- Visible cover over the deck of a round serving robot, right under its lowest tray. Drinks spilled on it must run off outside and not reach the boards below.
- Datum: the robot's axis, at the top face of a steel support; x across, y to the rear.
- The cover stands on that support, on M4 screws at (±50, -90) and (±50, 110).
- Rubber buffers 18 mm across rise through it at (±92, -100) and (±92, 120) and move a little. The tray's underside is at +10 mm.
- Lower edge at -92 mm, round a disc 447 mm across.
- Column at the front: its back is flat at y = -167 and falls away on a 260 mm radius. Foam tape seals a 2 mm gap there. Beyond 106 mm each side, neighbouring panels begin at y = -178.
- Room: 470 mm across.
- White; wiped daily. 2,000 a year.

A large double-curved white cover at 2,000 a year pays for an injection mould. I use ABS with 3 mm walls that lean 2°, so it draws straight off the core.

Spills decide the top. It is a 1° cone that falls about 3 mm from the middle to its rim, then drops over a rounded edge and a sloping shoulder to the wall. Each buffer passes through a 22 mm hole, 2 mm clear all round, with an upstand about 3 mm high. A dam runs along the column. All upstands end 2.5 mm below the tray, and the screws sit on small raised pads.

Four bosses under the top stand on the steel support, so the screws don't bend the skin.

At the front the shell is cut back for the column, with room for the squeezed tape. The sprue enters at the middle of the top, where the tray hides its mark and the plastic flows evenly outward.

The model, in build123d:

```python
"""Deck shell. z counts from the floor, so the top face of the steel support, the brief's datum, lies at z = 331."""

import math
from functools import cache
from build123d import *

WALL = 3
DRAFT = 1
CORNER_R = WALL / 2
BASE_LEAN = 2
CREASE_R = 8
SPIGOT_D, DECK_SPIGOT_D = 6, 5
DECK_R, DECK_Z, DECK_TOP, DECK_TOP_R = 227, 239, 329, 184
DECK_CREASE = (236, 302, 35.5, 4.8)
RING_R, RING_EDGE_R, RING_FOOT_R, RING_TOP = 182.5, 5, 1, 338.5
DOME_TOP, DOME_FALL = 338, 1  # the top within the ring sheds spills by this slope in degrees
DAM_W, SCREW_PAD_D, SCREW_PAD_Z = 2.2, 10, 336.5  # upstands round its openings and under its screws
SEAL_GAP = 2
DECK_SEAM_Y, DECK_TONGUE_X = -178, 104
BACK_CROWN = (-165, 260, 885, 90)
BACK_FLAT_Y = -167
TRAY_Y = 10
TRAY_LEVELS = (341, 567, 793)
BUFFER_D, BUFFER_H = 18, 10
BUFFERS = [(x, y) for x in (-92, 92) for y in (-110, 110)]  # about the tray's middle
BUFFER_SEATS = [(x, y + TRAY_Y) for x, y in BUFFERS]
SUPPORT_SCREWS = [(x, y) for x in (-50, 50) for y in (-90, 110)]
CLEARANCE = {3: 3.4, 4: 4.5, 5: 5.5, 6: 6.6, 8: 9, 10: 10.5}
UP = (Align.CENTER, Align.CENTER, Align.MIN)
FROM_BELOW = (Align.CENTER, Align.MIN)


def slope(degrees):
    return math.tan(math.radians(degrees))


def facing(point, way):
    """A place at the point, with its z along the way."""
    return Plane(point, z_dir=way).location


def outline(plane, *corners):
    """A closed outline through corners (u, v); a third number rounds that corner."""
    with BuildSketch(plane) as sketch:
        Polygon(*(corner[:2] for corner in corners), align=None)
        for u, v, *radius in corners:
            if radius and radius[0]:
                fillet(sketch.vertices().sort_by_distance((u, v, 0))[0], radius[0])
    return sketch.sketch


def pegs(places, d, length, draft=DRAFT):
    """Bosses or core pins that are d across at each place and thicken along its z."""
    with BuildPart() as cones:
        with Locations(*places):
            Cone(d / 2, d / 2 + length * slope(draft), length, align=UP)
    return cones.part


def deck_radius(z):
    return DECK_R - (z - DECK_Z) * slope(BASE_LEAN)


def shoulder(top_z, top_r, crease, wall_r, low_z, inset):
    """The sloping face from a top edge down through a crease that dips at the front."""
    front_z, side_z, middle, spread = crease

    def point(degrees, z):
        angle = math.radians(degrees)
        crease_z = front_z + (side_z - front_z) / (1 + math.exp((middle - min(abs(degrees), 360 - degrees)) / spread))
        r = top_r(angle) + (wall_r(crease_z) - top_r(angle)) * (top_z - z) / (top_z - crease_z) - 0.8 * inset
        return Vector(r * math.sin(angle), -r * math.cos(angle), z - 2 * inset / 3)

    def stretch(start, end, z):
        ways = [point(at + 0.5, z) - point(at - 0.5, z) for at in (start, end)]
        angles = [start + (end - start) * k / 6 for k in range(7)]
        return Edge.make_spline([point(at, z) for at in angles], ways, parameters=angles, scale=False)

    joints = (-165, -135, -95, -68, -40, -18, 18, 40, 68, 95, 135, 165, 195)
    return Solid.make_loft([Wire([stretch(start, end, z) for start, end in zip(joints, joints[1:])]) for z in (low_z, top_z)], ruled=True)


@cache
def deck_body(inset, flare=0):
    """With a flare, its wall leans so many degrees more, from the crease down."""
    low = DECK_Z - 20
    wall = [(deck_radius(z) - inset + (DECK_CREASE[1] - z) * slope(flare), z) for z in (low, RING_TOP)]
    with BuildPart() as body:
        revolve(outline(Plane.XZ, (0, low), *wall, (0, RING_TOP)), Axis.Z)
        add(shoulder(DECK_TOP, lambda angle: DECK_TOP_R, DECK_CREASE, deck_radius, low - 5, inset), mode=Mode.INTERSECT)
        fillet(body.edges().filter_by(lambda edge: edge.bounding_box().min.Z > low + 1 and edge.bounding_box().max.Z < DECK_CREASE[1] + 5), CREASE_R - inset)
        split(bisect_by=Plane.XY.offset(DECK_Z), keep=Keep.TOP)
        ring_r, top_z = RING_R - inset, DOME_TOP - inset
        revolve(outline(Plane.XZ, (0, DECK_TOP - 5), (ring_r + 0.4, DECK_TOP - 5), (ring_r - 0.4, top_z - (ring_r - SPIGOT_D) * slope(DOME_FALL), RING_EDGE_R - inset), (SPIGOT_D, top_z), (0, top_z)), Axis.Z)
        if inset:
            fillet(body.faces().filter_by(Plane.XY).sort_by(Axis.Z)[1].outer_wire().edges(), CORNER_R)
        else:
            fillet(body.edges(Select.NEW), RING_FOOT_R)
    return body.part


SUPPORT_TOP = TRAY_LEVELS[0] - BUFFER_H
BUFFER_HOLE_D, COLUMN_PLAY, DECK_EDGE_R = BUFFER_D + 4, 1.2, BACK_CROWN[1] + 10


def column_plan(plane, grow, radius):
    """The column's back from above, grown, as an arc of that radius with a flat."""
    way = plane.y_dir.Y
    with BuildSketch(plane) as plan:
        with Locations((0, way * (BACK_CROWN[0] + grow - radius))):
            Circle(radius)
        with Locations((0, way * (BACK_FLAT_Y + grow - DECK_R / 2))):
            Rectangle(3 * DECK_R, DECK_R, mode=Mode.INTERSECT)
    return plan.sketch


def deck_openings():
    """The deck shell's gap for the column, and the holes in its top."""
    top = Plane.XY.offset(RING_TOP + 2).reverse()
    with BuildSketch(top) as plan:
        add(top.to_local_coords(column_plan(top, SEAL_GAP, DECK_EDGE_R)))
        for side in (-1, 1):
            with Locations((side * (DECK_TONGUE_X + 60), -DECK_SEAM_Y - COLUMN_PLAY)):
                Rectangle(120, 140, align=FROM_BELOW)
    with BuildPart() as openings:
        extrude(plan.sketch, RING_TOP - DECK_Z + 2, taper=0.7)
        add(pegs([Pos(x, y, SUPPORT_TOP - WALL) for x, y in BUFFER_SEATS], BUFFER_HOLE_D, 4 * WALL))
        add(pegs([Pos(x, y, SUPPORT_TOP - WALL) for x, y in SUPPORT_SCREWS], CLEARANCE[4], 4 * WALL))
    return openings.part


def deck_feet():
    """The bosses by which the deck shell stands on the tray support."""
    return pegs([Pos(x, y, SUPPORT_TOP) for x, y in SUPPORT_SCREWS], SCREW_PAD_D - 1, WALL)


@cache
def deck_skin():
    """The deck's wall. Its top is a shallow cone that holds no liquid, with a dam along the column."""
    foot = Plane.XY.offset(DOME_TOP - WALL - 2)
    with BuildPart() as dam:
        extrude(column_plan(foot, SEAL_GAP + DAM_W, DECK_EDGE_R), RING_TOP - foot.origin.Z, taper=DRAFT)
        with Locations(foot):
            Cone(RING_R - 1, RING_R - 1.4, 2 * WALL, align=UP, mode=Mode.INTERSECT)
    with BuildPart() as skin:
        add([deck_body(0), dam.part])
        for d, z, points in ((BUFFER_HOLE_D + 2 * DAM_W, RING_TOP, BUFFER_SEATS), (SCREW_PAD_D, SCREW_PAD_Z, SUPPORT_SCREWS)):
            add(pegs([facing((x, y, z), (0, 0, -1)) for x, y in points], d, z - foot.origin.Z))
        add(pegs([facing((0, 0, RING_TOP), (0, 0, -1))], DECK_SPIGOT_D, WALL))  # root of the sprue
        add(deck_body(WALL), mode=Mode.SUBTRACT)
    return skin.part


with BuildPart() as shell:
    add([deck_skin(), deck_feet()])
    add(deck_openings(), mode=Mode.SUBTRACT)

result = shell.part
```
